On a tracked carrier, each pair of roller wheels shares one fixed axle held in two bracket plates. This part fills the space between the plates so that tightening the axle does not pull them together.

- Gap between the plates' inner faces: 32 mm.
- Axle diameter: 20 mm. The holes in the 6 mm plates are 20.5 mm.
- On the plates' outer faces, seal sleeves of 30 mm outside diameter press inward in line with this part.
- Squeezing force through the stack: 31 kN, permanent.
- The plates are rounded to 22 mm radius about the axle. Stay inside that.
- It must stay in place when the axle is drawn out for service.
- 1,600 a year, wet and muddy.

A plain ring carries the squeeze straight from plate to plate. Its outside diameter is 30 mm, the same as the sleeves, so the force passes through the plates in line and does not dish them.

The bore is 20.5 mm, matching the plates' holes, so the axle slides through all three. The length is 32 mm.

The ring's section is 377 mm2, and 31 kN gives 82 MPa. On the end faces, less the 0.5 mm chamfers, it is 104 MPa. Mild steel S235 takes both.

The rings are bored and parted off from thick-walled tube, which leaves little to cut away. S235 also lets the ring be tacked to its two plates, so it stays put without the axle. The end faces must be square, because they set the plates parallel.

The part in CadQuery (millimetres):

```python
"""Axle spacer."""

import cadquery as cq

BRACKET_GAP = 32
AXLE_HOLE = 20.5
SPACER_OD = 30
LEAD_IN = 0.5


def ring(bore, outside, length, edge):
    return (
        cq.Workplane("XY")
        .circle(outside / 2)
        .circle(bore / 2)
        .extrude(length)
        .edges("%CIRCLE")
        .chamfer(edge)
    )


def make_axle_spacer():
    return ring(AXLE_HOLE, SPACER_OD, BRACKET_GAP, LEAD_IN)


result = make_axle_spacer()
```
